- Closes the pocket in a plush cat's back that holds its electronics box, and has to look like part of the coat.
- Datum: the box's centre, seen square to the pocket's mouth; x across, y down the back. The back is curved.
- Pocket mouth: 63 mm wide, from about y = -51 to 47.
- Closure tapes on both sides: x = 33 to 43, y = -51 to 43. A closed pair is 2 mm thick.
- Must let through: air out of slots at y = -35.8 and in the box's upper end at y = -42.5, and into slots in its lower end at y = 42.5; sound from a grille 32 mm across at y = 19.5; a charging plug at (0, -26) that needs 15 x 9 mm. A separate net, sewn behind, screens any opening and needs a 6 mm border.
- Opens downward by hand to 100° about its lower edge, and stays attached there.
- Wiped with a damp cloth. 10,000 a year.

Grey plush, 1 mm thick, matches the coat and bends at the lower edge without a hinge. It is stretched over a last with the back's curve, so it lies down evenly when shut.

The tapes set the width. They reach 43 mm from the middle, so the flap is 90 mm wide and covers them with 2 mm to spare on each side. They also hold it 2 mm off the back, which would leave an open gap round the edge. A step in the last therefore turns the hem down to the back at the top and sides. Below y = 48.5 the cloth drops flat onto the back for 6 mm, and that strip takes the stitches.

One window, 52 mm wide and from y = -50 to 41, serves air, sound and plug together. The box's lower slots lie just past its edge, and draw their air from it over the lid. It leaves 7 mm of cloth between its edge and each tape, enough for the net's 6 mm border.

The part in CadQuery (millimetres):

```python
"""Back flap. It lies over both tapes. Its hem turns down to the back, and its lower edge is stitched flat on it."""

import math
import cadquery as cq

CLOTH = 1.0  # short-pile polyester plush; each panel is shaped over a last instead of being cut flat
ALLOWANCE = 6
SEAM_DEPTH, SEAM_WIDTH = 1.4, 3.0  # a seam draws the cloth in
SQUASH = 3  # soles and seat flatten on the floor
NECK_X, NECK_Y, NECK_AT = 67, 52, -7  # half axes of the neck, and y of its middle
COLLAR_Z, COLLAR_RISE = 152, 0.28  # height of the collar at y = 0; it lies lower in front
TRUNK = [(-2, 0, 50, (10, 51), (19, 54), (26, 59), (31, 67), (31, 77), (20, 89), 93),
         (7, 0, 24, (15, 26), (28, 31), (39, 40), (48, 52), (54, 76), (38, 101), 109),
         (23, 0, -20, (19, -17), (34, -7), (44, 14), (56, 43), (69, 73), (50, 107), 119),
         (44, 0, -46, (28, -42), (52, -31), (57, -7), (58, 32), (75, 68), (54, 107), 121),
         (65, 0, -59, (36, -52), (67, -42), (82, -20), (69, 22), (75, 61), (54, 102), 117),
         (87, 0.04, -63, (39, -55), (70, -45), (86, -19), (77, 20), (73, 53), (50, 92), 106),
         (110, 0.1, -61, (37, -54), (67, -43), (83, -17), (77, 16), (66, 45), (43, 77), 89),
         (130, 0.2, -58, (33, -52), (60, -38), (76, -13), (71, 14), (55, 38), (31, 57), 64)]
SEAT_MIDDLE = (0, 72, -4)
NECK = [(-8, 1), (0, 1), (8, 0.99), (16, 0.93), (26, 0.7)]  # height over the collar's middle, share of the neck's size
NECK_TOP = 33
NECK_ANGLES = (-62, -35, -6, 22, 45, 66)
CHEST_X = 48
POCKET_AT, POCKET_TILT = (0, 58, 85), 36  # middle of the box's floor; the pocket opens backward and up
POCKET_R = 5
POCKET_REACH = 70
FLAP_W = 90
FLAP_Y = (-57.5, 48.5)
MESH_W = 52
MESH_Y = (-50, 41)
POCKET = cq.Location(POCKET_AT, (1, 0, 0), POCKET_TILT - 90)


def running_total(steps):
    total = [0]
    for step in steps:
        total.append(total[-1] + step)
    return total


def run_along(points):
    return running_total((b - a).Length for a, b in zip(points, points[1:]))


def half_ring(points, count=25):
    """Points along a line from seam to seam, closer together near the seams."""
    run = run_along(points)
    inner = []
    for k in range(1, count - 1):
        s = run[-1] * (k / (count - 1) - 0.125 * math.sin(2 * math.pi * k / (count - 1)))
        i = next(i for i in range(len(points) - 1) if s < run[i + 1])
        inner.append(points[i] + (points[i + 1] - points[i]) * ((s - run[i]) / (run[i + 1] - run[i])))
    return [points[0], *inner, points[-1]]


def both_sides(half):
    return half + [cq.Vector(-p.x, p.y, p.z) for p in half[-2:0:-1]]


def faired(rings, step):
    """Rings at even steps on cubic splines through the given ones. Both ends close to a point, square to z."""
    gaps = [sum((q - p).Length for p, q in zip(a, b)) / len(a) for a, b in zip(rings, rings[1:])]
    run, cap = running_total(gaps), 1.5
    first, last = cap, run[-1] - cap
    count = round((last - first) / step) | 1
    spots, lines = [first + (last - first) * k / count for k in range(count + 1)], []
    for line in zip(*rings):
        free = cq.Edge.makeSpline(list(line), parameters=run)._geomAdaptor()
        ways = [cq.Vector(free.DN(end, 1)) for end in (0, run[-1])]
        ways = [cq.Vector(way.x, way.y, 0) for way in ways]
        curve = cq.Edge.makeSpline(list(line), tangents=ways, parameters=run, scale=False)
        lines.append(curve.positions(spots, mode="parameter"))
    return [list(ring) for ring in zip(*lines)]


def sunk(rings, depth):
    """The rings with each point moved inward, square to the surface, by depth(point)."""
    out = []
    for k, ring in enumerate(rings):
        before, after = rings[max(k - 1, 0)], rings[min(k + 1, len(rings) - 1)]
        inward = [((ring[(i + 1) % len(ring)] - p).normalized() + (p - ring[i - 1]).normalized()).cross(after[i] - before[i]).normalized() for i, p in enumerate(ring)]
        out.append([p + way * depth(p) for p, way in zip(ring, inward)])
    return out


def seam(distance):
    return SEAM_DEPTH * math.exp(-abs(distance) / SEAM_WIDTH)


def dent(distance, depth, width):
    return depth * math.exp(-((distance / width) ** 2))


def seated(rings):
    low = lambda z: z if z > SQUASH else max(z + SQUASH, 0) ** 2 / (4 * SQUASH)
    return [[cq.Vector(p.x, p.y, low(p.z)) for p in ring] for ring in rings]


def trunk_rings():
    rows = list(TRUNK)
    for high, share in NECK:
        side = [(NECK_X * share * math.cos(math.radians(a)), NECK_AT + NECK_Y * share * math.sin(math.radians(a))) for a in NECK_ANGLES]
        rows.append((COLLAR_Z + high, COLLAR_RISE, NECK_AT - NECK_Y * share, *side, NECK_AT + NECK_Y * share))
    rings = []
    for z, rise, breast, *side, spine in rows:
        points = [cq.Vector(x, y, z + rise * y) for x, y in [(0, spine), *side[::-1], (0, breast)]]
        line = cq.Edge.makeSpline(points, tangents=[cq.Vector(1, 0, 0), cq.Vector(-1, 0, 0)], parameters=run_along(points), scale=False)
        rings.append(both_sides(half_ring(line.positions([k / 150 for k in range(151)]), 29)))
    rings = [[cq.Vector(SEAT_MIDDLE)] * len(rings[0]), *rings, [cq.Vector(0, NECK_AT, COLLAR_Z + NECK_TOP)] * len(rings[0])]
    return seated(sunk(faired(rings, 7), lambda p: (seam(p.x) + dent(abs(p.x) - CHEST_X, dent(p.z - 85, SEAM_DEPTH, 25), 8)) * (p.y < 0)))


def lofted(rings, inset):
    """One solid through the rings; with an inset, what lies that deep under its surface."""
    rings = sunk(rings, lambda p: inset)
    for end in (0, -1):
        ring = rings[end]
        middle = sum(ring, cq.Vector()) * (1 / len(ring))
        axis = sum(((a - middle).cross(b - middle) for a, b in zip(ring, ring[1:] + ring[:1])), cq.Vector()).normalized()
        rings[end] = [p - axis * (p - middle).dot(axis) for p in ring]
    half = len(rings[0]) // 2
    spline = lambda points: cq.Edge.makeSpline(points, parameters=list(range(len(points))))
    wire = lambda ring: cq.Wire.assembleEdges([spline(ring[: half + 1]), spline(ring[half:] + ring[:1])])
    return cq.Solid.makeLoft([wire(ring) for ring in rings])


def in_pocket_frame(inset):
    return cq.Workplane(obj=lofted(trunk_rings(), inset).moved(POCKET.inverse))


def strip(wide, y0, y1):
    return cq.Workplane(origin=(0, y0, 0)).box(wide, y1 - y0, POCKET_REACH, centered=(True, False, False))


def layer(pattern, outside, inside):
    """Cloth that lies between these depths under the skin of the back; negative depths lie over it."""
    return pattern.intersect(in_pocket_frame(outside)).cut(in_pocket_frame(inside))


def flap_pattern():
    mesh = strip(MESH_W, *MESH_Y).edges("|Z").fillet(POCKET_R)
    return strip(FLAP_W, FLAP_Y[0], FLAP_Y[1] + ALLOWANCE).edges("|Z").fillet(POCKET_R).cut(mesh)


def flap_room():
    inner = strip(FLAP_W - 2 * CLOTH, FLAP_Y[0] + CLOTH, FLAP_Y[1] - CLOTH).edges("|Z and <Y").fillet(POCKET_R - CLOTH)
    return inner.intersect(in_pocket_frame(-2 * CLOTH))


over_hinge = strip(2 * FLAP_W, FLAP_Y[1], FLAP_W).cut(in_pocket_frame(-CLOTH))
blank, room = layer(flap_pattern(), -3 * CLOTH, 0), flap_room()

result = blank.cut(room).cut(over_hinge)
```
